Oil is filled, checked and drained through an upright filler beside the boiler of a diffusion pump. A short horizontal pipe joins the two and carries the filler.

Its centre line is 29.5 mm above the pump's base. Radii are from the pump's axis.

- Boiler wall: stainless, radius 35.05 to 38.05 mm, with an 8.25 mm hole.
- Boiler floor: a hearth of radius 32.75 mm, top at height 26.5 mm, with a gutter round it at 25 mm. The pool is 3,450 mm²; draining may leave 2 ml above the hearth.
- Jet stack: its foot, radius 33 to 34.5 mm, has a notch 8.5 mm wide, up to height 34 mm. The pipe must fill the notch through the foot's full thickness, to set the stack's angle.
- Filler: stainless, with a socket of 12.25 mm whose bottom is at radius 61 mm.
- Load: 1 N·m about the filler's upright axis, from tightening its caps by hand.
- Oil at up to 250 °C; vacuum inside, air outside; one pass through a brazing furnace.
- 400 pumps a year, one pipe each.

One piece has to be an oil passage, a bracket and a key, all on one axis. I turn it from 304L, which welds to the boiler and filler and whose low carbon suits the slow cooling in the furnace.

The inner end is an 8 mm nose. It passes through the wall and ends at radius 33 mm. That fills the foot's whole thickness, yet stays 0.25 mm clear of the hearth. In the notch it has 0.25 mm a side.

The body is 12 mm across. Its shoulder stops against the boiler wall, so the nose's reach is set without a jig, and the vacuum weld runs round it from outside. The other end fills the 3 mm deep socket in the filler.

The bore is 5 mm. Its lowest point is at 27 mm, 0.5 mm above the hearth, so draining leaves 0.5 × 3,450 = 1.7 ml there.

Tightening a cap bends the body beside the shoulder: 1,000 / 165 = 6 MPa, which is slight.

The model, in build123d:

```python
"""Cross tube. Carries the filler; welded to the boiler at its shoulder.
Drawn upright: Z is the pipe's centre line, which lies level in the pump, and z is the distance outward from the pump's axis."""

from build123d import *

EDGE = 0.3  # chamfer on turned edges
TUBE_D = 76.1
TUBE_R = TUBE_D / 2
FILL_R = 68
FILL_D = 20
CROSS_D = 12
CROSS_NOSE = 8
CROSS_BORE = 5
CROSS_START = 33
CROSS_SOCKET = 3
CROSS_END = FILL_R - FILL_D / 2 + CROSS_SOCKET


def turned(*corners):
    """A solid of revolution through corners (r, z) or (r, z, chamfer)."""
    with BuildPart() as part:
        with BuildSketch(Plane.XZ) as section:
            Polygon(*[c[:2] for c in corners], align=None)
            for r, z, size in (c for c in corners if len(c) == 3):
                chamfer(section.vertices().sort_by_distance((r, z))[0], size)
        revolve(axis=Axis.Z)
    return part.part


r, nose, bore = CROSS_D / 2, CROSS_NOSE / 2, CROSS_BORE / 2

result = turned((bore, CROSS_START), (nose, CROSS_START, EDGE), (nose, TUBE_R), (r, TUBE_R), (r, CROSS_END), (bore, CROSS_END))
```
